This piece closes the front of a servo motor and carries it on a gearbox. Datum: the mounting face and the shaft's axis.

The gearbox has a 66 H7 bore, 35 mm deep, and four M6 threads on a 100 mm circle. A 73 x 2 mm O-ring outside the bore seals the face and must stay put while the motor is lifted in. Ahead of the face sit a ball bearing, 52 x 15 mm, its front at 15.5 mm, and a shaft seal, 30 x 7 mm, its rear at 21 mm. Between them turn a circlip, 27 mm over its lugs, and a 28 mm shim, both fitted from the front. Behind, the aluminium frame has a 75 JS7 bore and M4 threads at (38, 21) mm and its quarter turns, seen from the rear.

The bearing brings up to 1,950 N across and 510 N either way along the shaft. The motor runs hot and must be IP67. We need 5,000 a year.

A flange with a nose, hollows and a spigot, 5,000 times a year, suits die casting in A380, with the seats turned afterwards. The nose carries the bearing inside the gearbox bore, with more than 6 mm of wall round it.

Aluminium outgrows the steel ring by about 0.0005 mm per kelvin, so a seat 0.024 mm tight is loose after nearly 50 K; retaining compound holds the ring beyond that. A groove for a 52 mm circlip takes the rearward thrust through a 0.5 mm shim, picked to leave the bearing no end play; a shoulder takes the forward one. The seal's shoulder is opened to 28.6 mm so that the shaft's shim and circlip pass, with a 36 mm cavity behind it for them to turn in.

The O-ring's groove is 1.5 mm deep, and its outer wall, just under 76.5 mm, grips the 77 mm ring. The 7.5 mm flange sinks the M4 heads 4.5 mm and keeps 3 mm under them. Pockets 7 mm deep lighten the nose and stop 3 mm short of the bearing; four ribs cross them. The rear spigot has its own O-ring groove.

The part in CadQuery (millimetres):

```python
"""Front bracket. z runs along the shaft's axis and points to the rear, so what lies ahead of the mounting face has a negative z."""

import math
import cadquery as cq

M4_CLEAR = 4.5
M4_COUNTERBORE = 7.5
SLIP = 0.04
LEAD_IN = 0.5
DRAFT_OUT = 1
DRAFT_IN = 2
STOCK = 0.5
RING_GROOVE_W = 2
RING_GROOVE_DEEP = 1.15
FLANGE, FLANGE_T, FLANGE_CORNER_D = 90, 7.5, 116
BOLT_CIRCLE, BOLT_HOLE = 100, 6.6  # four M6 to the gearbox
PILOT_D, PILOT_L, PILOT_EDGE = 66, 6.5, 0.3  # h7, in the gearbox
FACE_GROOVE_ID, FACE_GROOVE_OD, FACE_GROOVE_DEEP, FACE_GROOVE_DRAFT = 71, 76.5, 1.5, 5  # the outer wall grips the ring while the motor is fitted
NOSE_D, NOSE_L, NOSE_RIM, NOSE_RIBS, RIB_T = 64.6, 25.5, 2.8, 4, 3.5
MOUTH_D, MOUTH_L, DOME_D, DOME_H = 36, 28.5, 44, 4
NOSE_FLOOR_AT, DOME_FOOT_D, HUB_REACH = -18.5, 47, 7  # the floor of the nose's cored pockets, the dome's foot on it, and the rear end of the bearing's bore
SEAL_OD = 30
SEAL_AT = -21
SEAL_LIP_D, CLIP_ROOM_D = 28.6, 36  # the shaft's shim and circlip pass the seal's shoulder
FRONT_BEARING, FRONT_BEARING_AT = (20, 52, 15, 30.4), -15.5  # 6304 C3: bore, outside, width, inner ring; right behind the seal
FRONT_SEAT_FIT = 0.024  # N6, with retaining compound, so that the ring neither knocks nor creeps when the bracket is warm
BORE_CLIP_GROOVE, BORE_CLIP_SLOT, BORE_CLIP_T = 55, 2.15, 2  # DIN 472 52 x 2
SHIM_T = 0.5
SPIGOT_L, SPIGOT_BORE, SPIGOT_LAND = 4.5, 68, 1.2  # the rear spigot, in the frame
COUNTERBORE_DEEP = 4.5  # for the front screws
PORT = (38, 21)  # the first of the frame's four M4 threads
FRONT_REGISTER_D = 75
FRONT_BEARING_END = FRONT_BEARING_AT + FRONT_BEARING[2]
FRONT_SEAT_D = FRONT_BEARING[1] - FRONT_SEAT_FIT
BORE_CLIP_END = FRONT_BEARING_END + SHIM_T + BORE_CLIP_T
BORE_CLIP_SLOT_AT = BORE_CLIP_END - BORE_CLIP_SLOT


def turned(point, angle):
    c, s = math.cos(math.radians(angle)), math.sin(math.radians(angle))
    return (point[0] * c - point[1] * s, point[0] * s + point[1] * c)


def around(point, count, start=0):
    return [turned(point, start + 360 * k / count) for k in range(count)]


def lean(depth, angle):
    return depth * math.tan(math.radians(angle))


PORTS = around(PORT, 4)
BOLT_PLACES = around((BOLT_CIRCLE / 2, 0), 4, 45)


def revolved(points):
    """Solid of revolution about z from a half section of (radius, z) points."""
    return cq.Workplane("XZ").polyline(points).close().revolve(360, (0, 0, 0), (0, 1, 0))


def spigot_section(d, root, way):
    """Outside of a bracket's spigot with its O-ring groove, from its root to its end."""
    r, groove = d / 2 - SLIP / 2, d / 2 - RING_GROOVE_DEEP
    along = [(r, 0), (r, SPIGOT_LAND), (groove, SPIGOT_LAND), (groove, SPIGOT_LAND + RING_GROOVE_W), (r, SPIGOT_LAND + RING_GROOVE_W),
             (r, SPIGOT_L - LEAD_IN), (r - LEAD_IN, SPIGOT_L)]
    return [(radius, root + way * z) for radius, z in along]


def front_casting():
    """The front bracket as it leaves the die; z = 0 is the mounting face."""
    back, end, seat = FLANGE_T + STOCK, FLANGE_T + SPIGOT_L + STOCK, FRONT_BEARING_AT + STOCK
    nose, foot, bore, spigot = NOSE_D / 2, DOME_FOOT_D / 2, FRONT_BEARING[1] / 2 - STOCK, FRONT_REGISTER_D / 2 + STOCK
    pocket, mouth = nose - NOSE_RIM - lean(NOSE_L + NOSE_FLOOR_AT, DRAFT_IN), SEAL_LIP_D / 2 - STOCK

    # flange
    rear = cq.Workplane("YX", origin=(0, 0, back))
    corners = rear.circle(FLANGE_CORNER_D / 2).extrude(back + STOCK, taper=DRAFT_OUT)
    flange = (
        cq.Workplane("YX", origin=(0, 0, back))
        .rect(FLANGE, FLANGE)
        .extrude(back + STOCK, taper=DRAFT_OUT)
        .intersect(corners)
        .cut(cq.Workplane("XY").circle(PILOT_D / 2).extrude(end, both=True))
    )

    # nose, bearing hub and spigot
    section = [
        (DOME_D / 2, DOME_H - MOUTH_L), (foot, NOSE_FLOOR_AT), (pocket, NOSE_FLOOR_AT), (nose - NOSE_RIM, -NOSE_L), (nose, -NOSE_L),
        (nose + lean(NOSE_L - PILOT_L, DRAFT_OUT), -PILOT_L), (PILOT_D / 2 + STOCK, -PILOT_L), (PILOT_D / 2 + STOCK + 0.1, -STOCK),
        (spigot, 0), (spigot + 0.1, back), (spigot, end), (SPIGOT_BORE / 2, end), (SPIGOT_BORE / 2 - 0.3, HUB_REACH),
        (bore + 0.2, HUB_REACH), (bore - 0.4, seat),
        (CLIP_ROOM_D / 2, seat), (CLIP_ROOM_D / 2 - 0.2, SEAL_AT + 2), (mouth, SEAL_AT + 2), (mouth - 0.4, -MOUTH_L - STOCK),
        (MOUTH_D / 2, -MOUTH_L - STOCK), (MOUTH_D / 2 + 0.1, -MOUTH_L),
    ]
    hub = (
        cq.Workplane("XZ")
        .polyline(section)
        .radiusArc((DOME_D / 2, DOME_H - MOUTH_L), -1.1 * DOME_H)
        .close()
        .revolve(360, (0, 0, 0), (0, 1, 0))
        .edges("%CIRCLE")
        .filter(lambda e: abs(e.Center().z - NOSE_FLOOR_AT) < 0.01)
        .fillet(1.2)
        .edges("%CIRCLE")
        .filter(lambda e: abs(e.Center().z + NOSE_L) < 0.01)
        .fillet(0.8)
    )

    # ribs
    inner, outer = DOME_D / 2 - 1.5, nose - 0.7
    ribs = (
        cq.Workplane("YX", origin=(0, 0, NOSE_FLOOR_AT + 1))
        .polarArray((inner + outer) / 2, 0, 360, NOSE_RIBS)
        .rect(outer - inner, RIB_T)
        .extrude(NOSE_L + NOSE_FLOOR_AT, taper=DRAFT_IN)
    )

    # for the loose O-ring
    narrowing = lean(FACE_GROOVE_DEEP + STOCK, FACE_GROOVE_DRAFT)
    face_groove = revolved([
        (FACE_GROOVE_ID / 2, -STOCK), (FACE_GROOVE_OD / 2, -STOCK),
        (FACE_GROOVE_OD / 2 - narrowing, FACE_GROOVE_DEEP), (FACE_GROOVE_ID / 2 + narrowing, FACE_GROOVE_DEEP),
    ])
    return flange.union(hub).union(ribs).cut(face_groove)


def front_bore():
    """Half section of the seats for the shaft seal, the bearing and its circlip, front to rear."""
    seal, seat, groove = SEAL_OD / 2, FRONT_SEAT_D / 2, BORE_CLIP_GROOVE / 2
    return [(seal + LEAD_IN, -MOUTH_L), (seal, 1 - MOUTH_L), (seal, SEAL_AT), (SEAL_LIP_D / 2, SEAL_AT), (SEAL_LIP_D / 2, FRONT_BEARING_AT),
            (seat, FRONT_BEARING_AT), (seat, BORE_CLIP_SLOT_AT), (groove, BORE_CLIP_SLOT_AT), (groove, BORE_CLIP_END), (seat, BORE_CLIP_END),
            (seat, HUB_REACH - LEAD_IN), (seat + LEAD_IN, HUB_REACH)]


pilot, end, far = PILOT_D / 2, FLANGE_T + SPIGOT_L, FLANGE
bracket = (
    front_casting()
    .cut(revolved([(0, -far), (pilot, -far), (pilot, -MOUTH_L), *front_bore(), (0, HUB_REACH)]))  # mouth and bores
    .cut(revolved([(pilot - PILOT_EDGE, -PILOT_L), (pilot, PILOT_EDGE - PILOT_L), (pilot, 0), (far, 0), (far, -PILOT_L - 1), (pilot + LEAD_IN, -PILOT_L - 1)]))  # pilot and mounting face
    .cut(revolved([*spigot_section(FRONT_REGISTER_D, FLANGE_T, 1), (pilot, end), (pilot, far), (far, far), (far, FLANGE_T)]))  # spigot
)
bracket = (
    bracket.copyWorkplane(cq.Workplane("XY", origin=(0, 0, end)))
    .pushPoints(BOLT_PLACES)
    .hole(BOLT_HOLE)
)
bracket = (
    bracket.copyWorkplane(cq.Workplane("YX"))
    .pushPoints([(y, x) for x, y in PORTS])
    .cboreHole(M4_CLEAR, M4_COUNTERBORE, COUNTERBORE_DEEP)
)

result = bracket
```
